A docking port locks by turning pieces on the ends of drive spindles; this job is the turning piece. In the open position it must pass a slot of 46 by 100 mm with 8 mm corners. Turned 90°, it must catch behind the 15 mm plate around that slot. The spindle is 24 mm in diameter, stands in the slot's centre and ends 25.5 mm beyond the plate. It has an 8 mm cross hole 12.5 mm from its end, for a hardened pin 40 mm long. The drive gives 120 N m, and 180 at its peak. If the capture magnets let go and only three locks touch, each holds 5 kN. It works in vacuum, and we need 24 a year.

The slot sets the outline: 90 by 40 mm with 8 mm corners passes with 5 mm to spare at each end and 3 at each side. Turned, it overlaps the plate by 22 mm at both ends. At 25 mm thick it ends flush with the spindle and leaves 0.5 mm of play under the plate, so it turns without rubbing.

Torque is the harder load. At 180 N m the pin is sheared at the 24 mm spindle's surface with 7.5 kN on each side, or 149 MPa. The 5 kN pull bends the section through the bore, 16 mm of width in all, to only about 53 MPa. 42CrMo4 carries both easily. I mill it in two set-ups and ream the cross hole 0.03 mm under size, so that the pin stays in by its press fit.

The model, in FreeCAD:

```python
"""Hook."""

import FreeCAD as App
import Part
from FreeCAD import Vector

PRESS = 0.03  # the seats of pressed pins are reamed this much under size
HOOK_L = 90
HOOK_W = 40
HOOK_T = 25
HOOK_SHAFT = 24
HOOK_PIN = 8


def bore(shape, d, at, along, depth):
    return shape.cut(Part.makeCylinder(d / 2, depth, Vector(*at), Vector(*along)))


def bores(shape, d, points, z, depth):
    """Holes that go down from z."""
    return shape.cut([Part.makeCylinder(d / 2, depth, Vector(x, y, z - depth)) for x, y in points])


def rounded(length, width, height, radius):
    box = Part.makeBox(length, width, height, Vector(-length / 2, -width / 2, 0))
    upright = [e for e in box.Edges if abs(e.CenterOfMass.z - height / 2) < 1e-6]
    return box.makeFillet(radius, upright)


hook = rounded(HOOK_L, HOOK_W, HOOK_T, 8)
hook = bores(hook, HOOK_SHAFT, [(0, 0)], HOOK_T, HOOK_T)
hook = bore(hook, HOOK_PIN - PRESS, (0, -HOOK_W / 2, HOOK_T / 2), (0, 1, 0), HOOK_W)

result = hook
Part.show(result)
```
